On a gripper frame, this piece holds a suction cup's round shaft at a chosen distance from a crossbar. Take the shaft's axis as the datum.

- The shaft is 19.96 mm in diameter. It must slide and turn by hand, then lock.
- The crossbar is 25 mm wide. A nut in it offers two M5 threads, 12.5 mm apart along the bar.
- A steel plate, 25 x 12 x 3 with two 5.5 holes, lies under the screw heads.
- The distance from shaft to bar middle must be adjustable from 30 mm or less to at least 80 mm.
- The cup pulls along the shaft with 27 N, and pushes sideways with 13.5 N up to 121 mm from the bracket.
- Shaft locking must work with a spanner from the left.
- Four per gripper, 200 a year, used in a dry hall.

Two parallel slots give the adjustment. They don't keep the bracket square: while the screws are loose, their 0.5 mm of play lets it swivel about 16 degrees either way, so it is set square by hand before they are tightened. At 4 N m each screw presses with about 4 kN, and friction then holds 2 x 0.15 x 4,000 x 6.25 = 7.5 N m against the side push's 13.5 x 90 = 1.2 N m. The slots are 5.5 wide, 12.5 apart, and let the screws stand 25 to 90 mm from the shaft. At 25 the shaft still clears the bar by 2.5 mm.

The shaft runs in a 20 H7 bore. A 1.5 mm slit opens it to the nose, and an M5 bolt from the left draws the nose shut. At 1.5 N m the bolt pulls about 1.5 kN, so the bore grips with roughly 2 x 0.15 x 1,500 = 450 N against 27.

The body is 25 wide and 10 thick. Across the slots 14 mm of metal is left. At full reach it sees 27 x 90 + 13.5 x 121 = 4.1 N m, or about 17 MPa, which is little for 6061-T6.

At 200 a year it is milled from flat bar, reamed, slit and anodised.

The model, in FreeCAD:

```python
"""Large bracket."""

import FreeCAD as App
import Part
from FreeCAD import Vector

M5_D, M5_CLEAR = 5, 5.5
LEAD_IN = 0.5

# Large
width, thick, tail, bolt_y = 25, 10, 98, 14.5
slots, slot_from, travel = 12.5, 25, 65
shaft = 20

TAIL_R = 4
BRACKET_EDGE = 0.6
BRACKET_SLIT = 1.5

part = Part.makeBox(width, tail + bolt_y + thick, thick, Vector(-width / 2, -tail, -thick / 2))
part = part.makeFillet(TAIL_R, [
    e for e in part.Edges
    if e.BoundBox.ZLength > thick / 2 and abs(e.CenterOfMass.y + tail) < 1e-5
])
part = part.makeChamfer(BRACKET_EDGE, [
    e for e in part.Edges if abs(abs(e.CenterOfMass.z) - thick / 2) < 1e-5
])

# round nose
outline = Part.makePolygon([
    Vector(-width, bolt_y, -thick / 2),
    Vector(-width, bolt_y, -thick),
    Vector(-width, bolt_y + 2 * thick, -thick),
    Vector(-width, bolt_y + 2 * thick, thick),
    Vector(-width, bolt_y, thick),
    Vector(-width, bolt_y, thick / 2),
])
arc = Part.Arc(
    Vector(-width, bolt_y, thick / 2),
    Vector(-width, bolt_y + thick / 2, 0),
    Vector(-width, bolt_y, -thick / 2),
).toShape()
nose = Part.Face(Part.Wire(outline.Edges + [arc]))
part = part.cut(nose.extrude(Vector(2 * width, 0, 0)))

part = part.cut(Part.makeCylinder(shaft / 2, 2 * thick, Vector(0, 0, -thick)))
part = part.makeChamfer(LEAD_IN, [
    e for e in part.Edges
    if isinstance(e.Curve, Part.Circle) and abs(e.Curve.Radius - shaft / 2) < 1e-5
])

r = M5_CLEAR / 2
y1, y2 = -slot_from - travel, -slot_from
for x in (-slots / 2, slots / 2):
    slot = Part.Wire([
        Part.LineSegment(Vector(x + r, y1, -thick), Vector(x + r, y2, -thick)).toShape(),
        Part.Arc(Vector(x + r, y2, -thick), Vector(x, y2 + r, -thick), Vector(x - r, y2, -thick)).toShape(),
        Part.LineSegment(Vector(x - r, y2, -thick), Vector(x - r, y1, -thick)).toShape(),
        Part.Arc(Vector(x - r, y1, -thick), Vector(x, y1 - r, -thick), Vector(x + r, y1, -thick)).toShape(),
    ])
    part = part.cut(Part.Face(slot).extrude(Vector(0, 0, 2 * thick)))
part = part.cut(Part.makeBox(BRACKET_SLIT, bolt_y + thick, 2 * thick, Vector(-BRACKET_SLIT / 2, 0, -thick)))

part = part.cut(Part.makeCylinder(M5_D / 2, width, Vector(0, bolt_y, 0), Vector(1, 0, 0)))
part = part.cut(Part.makeCylinder(M5_CLEAR / 2, width, Vector(0, bolt_y, 0), Vector(-1, 0, 0)))

result = part.removeSplitter()
Part.show(result)
```
